Below the pivot of a stick-testing machine, a painted aluminium face lies close behind a swinging arm, where chips from broken sticks and dropped tools can mark it. Cover the face from 20 to 270 mm below the pivot line and at least 60 mm to each side of the middle. The arm's plate sweeps past 18 mm in front of the face. Screw heads of the face itself begin 99 mm from the middle, and another cover begins 55 mm above the pivot line. The cover should be easy to replace. Two a year.

A flat sheet is enough, because it only takes knocks. Acetal is tough, needs no paint and won't scratch what it touches. I cut it by laser from 4.76 mm sheet, 290 mm long and 140 mm wide, which covers the area with a margin and stays 29 mm clear of the face's screws.

Six M5 button screws hold it, in two rows of three, 56 mm from the middle and 125 mm apart. Their heads stand 2.75 mm proud, so sheet and heads take 7.5 mm of the 18 mm and leave about 10 mm to the moving plate. Being screwed on from the front, it can be changed without opening the machine.

The corners have a 12 mm radius, so there is no sharp point to catch or lift.

The part in build123d (millimetres):

```python
"""Lower guard."""

from math import ceil
from typing import NamedTuple
from build123d import *

T5 = 4.76
CLEARANCE = {3: 3.4, 4: 4.5, 5: 5.5, 6: 6.6, 8: 9, 10: 11, 12: 13.5}
SUNK_HEAD = 2.24  # ISO 10642 head, in screw diameters
DRILL_POINT = 0.3  # height of a 118 degree point, in diameters
LEAD_IN = 0.4  # chamfer at the mouth of a reamed hole
Z = Vector(0, 0, 1)
SIDES = (-1, 1)  # near, far
ON_END = (Align.CENTER, Align.CENTER, Align.MIN)


class Holes(NamedTuple):
    """Like holes that enter at the spots and run along one direction."""
    spots: list
    along: Vector
    d: float
    depth: float
    blind: bool = False
    pitch: float = 0  # of a tapped hole
    reamed: bool = False
    sunk: float = 0  # mouth of a countersink

    @property
    def mouth(self):
        return self.d + 2 * LEAD_IN if self.reamed else self.sunk


def level(points, z):
    return [(x, y, z) for x, y in points]


def clear(points, m, t, sunk=False):
    """Clearance holes for size m, down through a plate."""
    return Holes(level(points, t), -Z, CLEARANCE[m], t, sunk=SUNK_HEAD * m * sunk)


def pilot_of(holes):
    """Diameter and depth of the drill that goes first."""
    if holes.pitch:
        return round(holes.d - holes.pitch + 0.01, 1), holes.depth + 3 * holes.pitch
    if holes.reamed:
        return (ceil(2 * holes.d) / 2 - 0.5 if holes.d > 13 else round(holes.d - 0.3, 1)), holes.depth + 0.5
    return holes.d, holes.depth


def drill(*patterns):
    """Cuts the holes in the part that is being built."""
    for holes in patterns:
        with Locations(*[Plane(spot, z_dir=holes.along) for spot in holes.spots]):
            Cylinder(holes.d / 2, holes.depth, align=ON_END, mode=Mode.SUBTRACT)
            if holes.mouth:
                Cone(holes.mouth / 2, 0, holes.mouth / 2, align=ON_END, mode=Mode.SUBTRACT)
            if holes.blind:
                d, depth = pilot_of(holes)
                Cylinder(d / 2, depth, align=ON_END, mode=Mode.SUBTRACT)
                with Locations((0, 0, depth)):
                    Cone(d / 2, 0, DRILL_POINT * d, align=ON_END, mode=Mode.SUBTRACT)


def outline(points, plane=Plane.XY):
    """A polygon; a third number rounds that corner."""
    with BuildSketch(plane) as sketch:
        Polygon(*[p[:2] for p in points], align=None)
        for x, y, radius in (p for p in points if len(p) > 2):
            fillet(sketch.vertices().sort_by_distance((x, y, 0))[0], radius)
    return sketch.sketch


def both_ways(points):
    """Half an outline and its mirror image about X."""
    return [*points, *[(p[0], -p[1], *p[2:]) for p in reversed(points)]]


GUARD_T = T5
LOWER_GUARD = (-290, 0, 70)
LOWER_GUARD_SCREWS = [(x, s * 56) for x in (-270, -145, -20) for s in SIDES]
LOWER_GUARD_HOLES = [clear(LOWER_GUARD_SCREWS, 5, GUARD_T)]

low, high, half = LOWER_GUARD
with BuildPart() as part:
    extrude(outline(both_ways([(low, half, 12), (high, half, 12)])), amount=GUARD_T, dir=Z)
    drill(*LOWER_GUARD_HOLES)

result = part.part
```
